- Carries a small lamp board round inside a toy's light unit, so that its LED passes under eight light outlets in turn.
- Datum: the shaft's axis and the unit's underside, z = 0, in mm.
- Shaft: cross-shaped, 4.75 across, ribs 1.8, pushed through by hand.
- Housing, ABS: floor from z = 0.1 to 1.3 with a 6.8 hole; roof from z = 9.4 to 15.9 with a 6.8 hole. A collar of 7.8 bore stands on the floor up to z = 4.8.
- Outlets: on a 6.2 radius, every 45° from 22.5°, opening at z = 9.4.
- Board: 17.4 across, 0.8 thick, underside at z = 5.0, put on from below. Its bore is 7.32 with a flat 3.35 from the axis, facing 225°. The LED sits on top at 22.5°, radius 6.2.
- Two contacts push the board up with 0.35 N each.
- 115 rpm, no oil. 100,000 a year.

It turns dry in ABS walls, so I choose acetal, which slides well on ABS without oil. At this volume it is injection moulded, parted under the disc.

A 6.6 mm tube, 15.8 mm long, runs in both walls with 0.1 mm of room all round. The cross bore goes right through it. From z = 1.4 to 8 the tube grows to a 7.4 mm hub, whose shoulder, 0.1 mm above the floor, limits how far the rotor can drop. The hub presses into the board's 7.32 mm bore, and its flat makes the board turn with it and fixes where the LED points.

Above sits a disc of 17.4 x 1.2 mm, ending 0.2 mm below the outlets, a gap that the push of the contacts may close. It blocks stray light, except through one 2.8 mm window over the LED.

Three 1.2 mm posts hang 2.2 mm from the disc. The contacts push the board up against them, so it stays level and leaves the parts on it their height.

The model, in CadQuery:

```python
"""Rotor."""

import math
import cadquery as cq

M = 8.0  # module: pitch of studs and holes
PLAY = 0.1  # each side of a piece stands back from the grid
DRAFT = 0.6
DECK = 1.2
AXLE_D, AXLE_RIB = 4.75, 1.8
CROSS_GRIP, CROSS_LAND = 0.025, 0.5  # a cross bore pinches the ribs' tips on one short land, and slides with 7 to 25 N; the kit's tools hold 0.01
CROSS_D, CROSS_RIB, LEAD_IN = AXLE_D - CROSS_GRIP, AXLE_RIB + 0.02, 0.3
UNIT_H = 2 * M
OUTLETS = 8
OUTLET_R = 6.2
ROTOR_D, ROTOR_HUB, ROTOR_END, ROTOR_FLAT = 17.4, 7.4, 6.6, 3.35
BOARD_Z, BOARD_T, DISC_Z, DISC_T = 5.0, 0.8, 8.0, 1.2
SPACER_R, SPACER_D, SPACER_ANGLES = 7.9, 1.2, (40, 165, 270)
LED_ANGLE = 180 / OUTLETS


def polar(r, degrees):
    return r * math.cos(math.radians(degrees)), r * math.sin(math.radians(degrees))


def turned(points):
    """The solid of revolution of an (r, z) profile."""
    return cq.Workplane("XZ").polyline(points).close().revolve(360, (0, 0, 0), (0, 1, 0))


def cross_hole(length, d=CROSS_D):
    """Cutter for a cross bore right through, with its land at the origin."""
    end, land = length / 2, CROSS_LAND / 2
    r, flank, draft = d / 2, CROSS_RIB / 2, (end - land) * math.tan(math.radians(DRAFT))
    side = [(flank + draft, -end), (flank, -land), (flank, land), (flank + draft, end)]
    slot = side + [(-x, z) for x, z in side[::-1]]
    bore = (
        cq.Workplane("XZ").polyline(slot).close().extrude(M / 2, both=True)
        .union(cq.Workplane("YZ").polyline(slot).close().extrude(M / 2, both=True))
        .intersect(turned([(0, -end), (r + draft, -end), (r, -land), (r, land), (r + draft, end), (0, end)]))
    )
    for s in (1, -1):
        lead_in = cq.Solid.makeCone(
            1.3 + 2 * LEAD_IN, 1.0, 3 * LEAD_IN, pnt=cq.Vector(0, 0, s * end), dir=cq.Vector(0, 0, -s)
        )
        bore = bore.union(cq.Workplane(obj=lead_in))
    return bore


def keyed(d, flat, height):
    key = (
        cq.Workplane("XY")
        .box(d, d, height, centered=(False, True, False))
        .translate((flat, 0, 0))
        .rotate((0, 0, 0), (0, 0, 1), 225)
    )
    return cq.Workplane("XY").circle(d / 2).extrude(height).cut(key)


shaft = cq.Workplane("XY", origin=(0, 0, PLAY)).circle(ROTOR_END / 2).extrude(UNIT_H - 2 * PLAY)
hub_z = 2 * PLAY + DECK
hub = keyed(ROTOR_HUB, ROTOR_FLAT, DISC_Z - hub_z).translate((0, 0, hub_z))
disc = (
    cq.Workplane("XY", origin=(0, 0, DISC_Z))
    .circle(ROTOR_D / 2)
    .pushPoints([polar(OUTLET_R, LED_ANGLE)])
    .circle(1.4)  # window of the LED
    .extrude(DISC_T)
)
spacers = (
    cq.Workplane("XY", origin=(0, 0, BOARD_Z + BOARD_T))
    .pushPoints([polar(SPACER_R, a) for a in SPACER_ANGLES])
    .circle(SPACER_D / 2)
    .extrude(DISC_Z - BOARD_Z - BOARD_T)
)

result = (
    shaft.union(hub)
    .union(disc)
    .union(spacers)
    .cut(cross_hole(UNIT_H - 2 * PLAY).translate((0, 0, M)))
)
```
